Needed at 25,000 a year, this is the driven wheel of a servo's second reduction: 4.6:1 from a 10-tooth pinion of module 0.3 and shift +0.4, 8.4 mm away. It is pressed on a hardened pinion whose 1.5 mm long seat has 10 module 0.3 teeth (shift +0.4), ground down to 3.2 mm across, and hands it 0.16 N·m at stall. Below the seat's shoulder another wheel turns 0.4 mm away; level with the seat, a neighbour's collar limits the radius to 7.25 mm. It runs in grease at about 920 rpm.

The ratio gives 46 teeth, and with a shift of −0.4 the tip radius is 7.08 mm. That passes the neighbouring collar by 0.17 mm.

The load is light: 160 / 6.9 = 23 N at the teeth. A face of 1.5 mm, the full length of the seat, is enough, and the wheel needs no case-hardening. I cut it from 42CrMo4 bar bought at 34 HRC. So thin a disc could warp in a furnace, and this way it never enters one.

Its hole is broached to fit the pinion's ten teeth, which carry the torque. The fit is 0.015 mm tight on the tips only, with play at flanks and roots, and a shallow countersink starts the teeth. Both faces are otherwise flat.

The model, in CadQuery:

```python
"""Second wheel."""

import math
import cadquery as cq

STAGES = [
    (0.3, 9, 33, 0.45),  # 0.3 is the finest hob
    (0.3, 10, 46, 0.4),
    (0.3, 10, 50, 0.4),
    (0.4, 11, 45, 0.45),
]
PINIONS = [(m, pinion, shift) for m, pinion, wheel, shift in STAGES]
WHEELS = [(m, wheel, -shift) for m, pinion, wheel, shift in STAGES]
PRESSURE_ANGLE = 20
ROOT_ROUND = 0.33  # in modules
BACKLASH = 0.008  # off each tooth; 0.14 degrees at the output, and 0.33 with the play on the pins
WHEEL_WIDTHS = [1.2, 1.5, 2.3, 4.3]
TIP_PRESS, FLANK_PLAY, ROOT_PLAY = 0.015, 0.01, 0.1
WHEEL_MOUTH = 0.1
WHEEL_MOUTH_ANGLE = 120
SMALL_PINION = {"gear": PINIONS[1], "seat_d": 3.2}


def polar(radius, degrees):
    return radius * math.cos(math.radians(degrees)), radius * math.sin(math.radians(degrees))


def tip_d(gear):
    module, teeth, shift = gear
    return module * (teeth + 2 + 2 * shift)


def root_d(gear):
    module, teeth, shift = gear
    return module * (teeth - 2.5 + 2 * shift)


def flank(gear, inner_d, outer_d, thinner):
    """Radius and half the tooth's angle along one involute flank, which is radial inside the base circle."""
    module, teeth, shift = gear
    pressure = math.radians(PRESSURE_ANGLE)
    base = module * teeth / 2 * math.cos(pressure)
    at_base = (math.pi / 2 + 2 * shift * math.tan(pressure) - thinner / module) / teeth + math.tan(pressure) - pressure
    first, last = (math.sqrt(max((d / 2 / base) ** 2 - 1, 0)) for d in (inner_d, outer_d))
    rolls = [first + (last - first) * k / 4 for k in range(5)]
    involute = [(base * math.hypot(1, roll), math.degrees(at_base - roll + math.atan(roll))) for roll in rolls]
    return ([(inner_d / 2, math.degrees(at_base))] if inner_d / 2 < base else []) + involute


def toothed(gear, inner_d=None, outer_d=None, thinner=BACKLASH):
    """The outline of a spur gear with round roots, a tooth on +X."""
    module, teeth, _ = gear
    root = inner_d or root_d(gear)
    side = flank(gear, root + 2 * ROOT_ROUND * module, outer_d or tip_d(gear), thinner)
    (foot_r, foot), (tip, _), pitch = side[0], side[-1], 360 / teeth
    outline = cq.Workplane("XY").moveTo(*polar(foot_r, -foot))
    for k in range(teeth):
        middle = k * pitch
        rising = [polar(r, middle - half) for r, half in side]
        falling = [polar(r, middle + half) for r, half in reversed(side)]
        if len(side) > 5:
            outline = outline.lineTo(*rising[1])
        outline = (
            outline.spline(rising[-4:], includeCurrent=True)
            .threePointArc(polar(tip, middle), falling[0])
            .spline(falling[1:5], includeCurrent=True)
        )
        if len(side) > 5:
            outline = outline.lineTo(*falling[5])
        outline = outline.threePointArc(
            polar(root / 2, middle + pitch / 2), polar(foot_r, middle + pitch - foot)
        )
    return outline.close()


def hole_sizes(pinion):
    """Minor and major diameter and tooth thinning of the hole that is pressed over a pinion's turned-down teeth."""
    return root_d(pinion["gear"]) + ROOT_PLAY, pinion["seat_d"] - TIP_PRESS, BACKLASH - FLANK_PLAY


def turned(profile):
    """A solid of revolution about Z from (diameter, z) corners."""
    return (
        cq.Workplane("XZ")
        .polyline([(d / 2, z) for d, z in profile])
        .close()
        .revolve(360, (0, 0, 0), (0, 1, 0))
    )


def wheel_mouth(pinion):
    """Rim and point of the countersink that leads the pinion's teeth into a wheel."""
    rim = pinion["seat_d"] + 2 * WHEEL_MOUTH
    return (rim, 0), (0, rim / 2 / math.tan(math.radians(WHEEL_MOUTH_ANGLE / 2)))


stage = 1
pinion = SMALL_PINION

disc = (
    toothed(WHEELS[stage])
    .extrude(WHEEL_WIDTHS[stage])
    .cut(toothed(pinion["gear"], *hole_sizes(pinion)).extrude(WHEEL_WIDTHS[stage]))
    .cut(turned([(0, 0), *wheel_mouth(pinion)]))
)

result = disc
```
